Design the plate that closes the top of a robot gantry's column and carries one end of the beam. All positions are from the column's axis, x along the beam.

- Below: an octagonal steel column, 400 mm across flats, with four gussets on its diagonal flats that reach 75 mm further out.
- Above: the beam's saddle, held by four M24 studs at x ±265, y ±215. Their washers are 85 mm across.
- The beam must shift 10 mm each way on site before it is clamped.
- Four M20 jack screws, worked from this plate at x ±160, y ±225, lift and level the saddle.
- Load: 12 kN down and 9 kN m of tilt across the beam; a rare buffer hit adds up to 27 kN m along it.
- The hollow column must not be sealed airtight.
- Painted indoor machine, 120 plates a year.

The studs stand well outside the column, so the plate works as a bracket at each corner. Weight, tilt and buffer hit put 12 / 4 + 9 / 0.43 / 2 + 27 / 0.53 / 2 = 39 kN on a stud, about 139 mm beyond the diagonal flat, or 154 mm with the beam shifted 10 mm both ways. Over that flat's 166 mm width, 30 mm of S235 would then see 39,000 × 154 / (166 × 30² / 6) = 241 MPa without the gussets, above its yield of 225 MPa. So the gussets are needed: from their tips the lever is only 79 mm, and the same width sees 124 MPa.

I make it 630 × 540 mm, which keeps the centred stud washers on the plate. The stud holes are 45 mm: a 24 mm stud can move 10.5 mm each way, and the large washers still bridge the hole. The jack screws run in M20 threads through the full thickness. An 80 mm hole in the middle vents the column.

The outline is plasma-cut, which suits thick flat plate, and the threads are tapped afterwards. Corners have a 10 mm radius and the cut edges are broken by 0.25 mm for the paint.

The model, in build123d:

```python
"""Head plate."""

from typing import NamedTuple
from build123d import *

X = Vector(1, 0, 0)
Z = Vector(0, 0, 1)
DOWN = (Align.CENTER, Align.CENTER, Align.MAX)
PITCH = {3: 0.5, 4: 0.7, 5: 0.8, 6: 1, 8: 1.25, 10: 1.5, 12: 1.75, 16: 2, 20: 2.5, 24: 3}
DRILL_POINT = 0.3  # its length, in diameters
EDGE_BREAK = 0.25  # on the edges of the outline and the vent
SLOT_RUN = 2  # a dowel's slot is so much longer than wide


def corners(x, y, about=(0, 0)):
    return [(about[0] + i * x, about[1] + j * y) for i, j in ((-1, -1), (1, -1), (1, 1), (-1, 1))]


def top(z, x=0, y=0):
    return Plane((x, y, z), X, Z)


class Holes(NamedTuple):
    """Like holes in a face whose normal points out of the metal; sink is a counterbore's diameter and depth."""
    face: Plane
    at: list
    d: float
    depth: float
    kind: str = "drill"
    through: bool = False
    sink: tuple = ()
    pitch: float = 0
    pointed: bool = False  # it ends in the drill's point
    angle: float = 0  # the way that a slot runs

    def seats(self, frame=Location(), rise=0):
        return [frame * self.face.location * Pos(x, y, rise) for x, y in self.at]

    def heads(self, frame):
        return self.seats(frame, -self.sink[1] if self.sink else 0)

    def tails(self, frame):
        return [at * Rot(180, 0, 0) for at in self.seats(frame, -self.depth)]

    def threads(self):
        return [thread(False, self.d, self.pitch, *(self.face.from_local_coords((x, y, z)) for z in (0, -self.depth))) for x, y in self.at]


def thread(male, d, pitch, start, end):
    return {"male": male, "d": d, "pitch": pitch, "from": list(start), "to": list(end)}


def tapped(face, at, d, depth, through=False, sink=(), pitch=0):
    return Holes(face, at, d, depth, "tap", through, sink, pitch or PITCH[d])


PLATE_T = 30
HEAD_L = 630
HEAD_W = 540
VENT = 80
STUDS = corners(265, 215)
STUD_HOLES = Holes(top(PLATE_T), STUDS, 45, PLATE_T, through=True)  # the beam is lined up by 10 each way
JACK_HOLES = tapped(top(PLATE_T), corners(160, 225), 20, PLATE_T, True)


def outline(points):
    """A sketch through corners (x, y) or (x, y, radius)."""
    with BuildSketch() as sketch:
        with BuildLine():
            Polyline(*[p[:2] for p in points], close=True)
        make_face()
        for x, y, radius in (p for p in points if len(p) > 2):
            fillet(sketch.vertices().sort_by_distance((x, y, 0))[0], radius)
    return sketch.sketch


def spun(points, at=Plane.XY):
    """A solid of revolution about the plane's normal, through corners (r, z) or (r, z, radius)."""
    with BuildPart() as part:
        with BuildSketch(Plane(at.origin, at.x_dir, -at.y_dir)):
            add(outline(points))
        revolve(axis=Axis(at.origin, at.z_dir))
    return part.part


def slot_outlines(slots):
    with BuildSketch() as slot:
        SlotCenterToCenter(SLOT_RUN, slots.d, rotation=slots.angle)
    return [at * slot.face() for at in slots.seats()]


def drill(*sets):
    for holes in sets:
        if holes.kind == "slot":
            extrude(slot_outlines(holes), holes.depth, dir=-holes.face.z_dir, mode=Mode.SUBTRACT)
            continue
        with Locations(*holes.seats()):
            Cylinder(holes.d / 2, holes.depth, align=DOWN, mode=Mode.SUBTRACT)
            if holes.sink:
                Cylinder(holes.sink[0] / 2, holes.sink[1], align=DOWN, mode=Mode.SUBTRACT)
        if holes.pointed:
            d, floor = holes.d, -holes.depth
            add([spun([(0, 0), (0, floor - DRILL_POINT * d), (d / 2, floor), (d / 2, 0)], Plane(at)) for at in holes.seats()], mode=Mode.SUBTRACT)


def plate(sketch, thickness, *holes, broken=False):
    with BuildPart() as part:
        extrude(sketch, thickness, dir=Z)
        if broken:
            chamfer(part.edges().filter_by(Plane.XY), EDGE_BREAK)
        drill(*holes)
    return part.part


def panel(length, width, radius, hole=0):
    with BuildSketch() as sketch:
        RectangleRounded(length, width, radius)
        if hole:
            Circle(hole / 2, mode=Mode.SUBTRACT)
    return sketch.sketch


def frame(origin, x, z):
    return Plane(origin, x, z).location


result = plate(panel(HEAD_L, HEAD_W, 10, VENT), PLATE_T, STUD_HOLES, JACK_HOLES, broken=True)
```
